Design the grip by which a drone's foam battery hatch is pulled open, often with gloves on. It sits outdoors in the sun on top of the fuselage.

The datum is the flat seat in the hatch's top. Under the foam lies a plastic frame that spreads the pull. Its faces are 8.35 and 9.85 mm below the seat, and it has two slots, each 8.1 mm long and 2.5 mm wide, on the centre line 14 mm ahead of and behind the middle. The grip must reach these slots through the foam and be fixed there. The seat offers 46.6 x 13.6 mm. Allow for a pull of 40 N. Yearly need: 3,000.

A gloved hand needs something to pinch, and foam must not take the pull alone. The grip is therefore an upright fin on a foot, with two legs through the hatch into the frame. Foot and frame hold the foam between them once the legs are glued.

It is moulded in ASA, which stands sunlight. The tool parts on the fin's middle plane, so the foot thins slightly from there to both edges as draft.

The fin is 2.4 mm thick and 14 mm high, and leans aft. A window lightens it and leaves bands of 3 mm or more. The foot measures 13 x 46 mm and fills the seat with 0.3 mm of play all round.

The legs are 8 x 2.4 mm and end flush with the frame's lower face. The middle of the fin's top edge lies 9.5 mm aft of the foot's middle, so of 40 N pulled there the rear leg carries 40 x 23.5 / 28 = 34 N, or 1.8 MPa, which is little.

The fin's root runs aft to 18 mm behind the middle, so that it stands over the whole rear leg and takes its pull directly. A root that ends 8 mm behind the middle stops 2 mm short of that leg, whose pull then bends the foot, which is about 1.6 mm thick. With a lever of 5.3 mm this makes 34 x 5.3 / (13 x 1.6² / 6) = 32 MPa even if the foot's whole width helps, and more beside the thin fin, while ASA yields at some 45 MPa.

The model, in CadQuery:

```python
"""Hatch grip.

The origin is over the middle of the seat, with y aft and z up. z = 0 lies 0.15 mm above the seat, on which the foot's middle line rests.
GRIP_Z and FRAME_Z are heights in the aeroplane of z = 0 and of the frame's lower face; only their difference counts here.
"""

import cadquery as cq

GRIP_Z = 73
GRIP_L = 46
GRIP_W = 13
GRIP_H = 14
GRIP_T = 2.4
GRIP_LEGS = (-14, 14)
GRIP_LEG_W = 8
FRAME_Z = 63


def rectangle(u0, u1, v0, v1):
    return [(u0, v0), (u1, v0), (u1, v1), (u0, v1)]


def base_plate(width, length):
    """A foot for a piece that is moulded across x: it thins from the parting to both edges."""
    return cq.Solid.makeLoft([cq.Wire.makePolygon([(x, y, z) for y, z in rectangle(-length / 2 + less, length / 2 - less, less - 0.15, 1.6 - less)], close=True)
                              for x, less in ((-width / 2, 0.15), (0, 0), (width / 2, 0.15))], True)


fin = (
    cq.Workplane("YZ")
    .polyline([(-20, 1), (18, 1), (23, GRIP_H), (-4, GRIP_H)])  # its root stands over both legs, so their pull doesn't bend the foot
    .close()
    .extrude(GRIP_T / 2, both=True)
    .edges("|X").edges(">Z").fillet(1.5)
)
window = (
    cq.Workplane("YZ")
    .polyline([(-10, 4.5), (6, 4.5), (13.5, GRIP_H - 3), (-2, GRIP_H - 3)])
    .close()
    .extrude(GRIP_T, both=True)
)
leg_h = GRIP_Z - FRAME_Z + 1
legs = (
    cq.Workplane("YZ")
    .pushPoints([(y, 1 - leg_h / 2) for y in GRIP_LEGS])
    .rect(GRIP_LEG_W, leg_h)
    .extrude(GRIP_T / 2, both=True)
)

grip = cq.Workplane(obj=base_plate(GRIP_W, GRIP_L)).union(fin.cut(window)).union(legs)

result = grip
```
